A heated stainless chamber has to stand clear above the painted steel base of its cabinet, on four like legs. They should carry it and leak little heat.

Sizes are from the leg's screw hole in the base.
- The base has a 4.5 mm hole for a 4.2 mm tapping screw, driven from below.
- The chamber's floor, 1 mm stainless 304, lies 150.5 mm above the base. It is flat only from 12 mm inward of the hole; further out it curves up. The leg is welded to it.
- An insulating board has a notch round the leg, whose edges lie 33.5 mm inward and, towards the chamber's middle from front to back, 23 mm from the hole.
- Load: 170 N down on one leg.
- The floor reaches 90 °C, the base 25 °C.
- One leg in four takes an M4 earth stud on its outer face, 78.5 mm up.
- 8,000 a year.

The screw lies outside the flat part of the floor and the weld has to lie inside it, which makes a Z: foot outward, top flange inward. I bend it from 1.5 mm sheet, 40 mm wide and 150.5 high. The top flange reaches 31 mm inward of the hole and stays inside the notch.

Stainless 304 welds to the floor without a rusting joint, and it conducts badly. With 65 K across it, one leg leaks 15 x 0.00006 / 0.15 x 65 = 0.4 W; plain steel would leak over three times that.

The thin web could buckle. With both ends held flat but free to sway, it takes π² x 193,000 x 11.25 / 150² = 950 N, against 170. It does give sideways, which I accept.

The foot has a 3.2 mm pilot hole, so the screw cuts its own thread and no nut is needed inside. The web is plain, and so offers a flat face for the earth stud.

The part in CadQuery (millimetres):

```python
"""Stand. x runs outward from the web's outer face, z up from the base; the screw hole lies at x = 13."""

import cadquery as cq

SHEET = 1
THICK_SHEET = 1.5
DECK = 26.5
PILOT = {2.9: 2.3, 3.5: 2.7, 4.2: 3.2}
ROOM_H = 568
ROOM_Z = 462
FLOOR = ROOM_Z - ROOM_H / 2
STAND_B = 40
STAND_H = FLOOR - SHEET - DECK
STAND_SCREW = 13

stand = (
    cq.Workplane("XZ")
    .polyline([
        (23, THICK_SHEET),
        (0, THICK_SHEET),
        (0, STAND_H),
        (-18, STAND_H),
        (-18, STAND_H - THICK_SHEET),
        (-THICK_SHEET, STAND_H - THICK_SHEET),
        (-THICK_SHEET, 0),
        (23, 0),
    ])
    .close()
    .extrude(STAND_B / 2, both=True)
)

# bends: inside, then outside
for x, z, radius in [
    (0, THICK_SHEET, THICK_SHEET),
    (-THICK_SHEET, 0, 2 * THICK_SHEET),
    (-THICK_SHEET, STAND_H - THICK_SHEET, THICK_SHEET),
    (0, STAND_H, 2 * THICK_SHEET),
]:
    stand = stand.edges(cq.selectors.NearestToPointSelector((x, 0, z))).fillet(radius)

stand = stand.faces("<Z").workplane(origin=(STAND_SCREW, 0, 0)).hole(PILOT[4.2])

result = stand
```
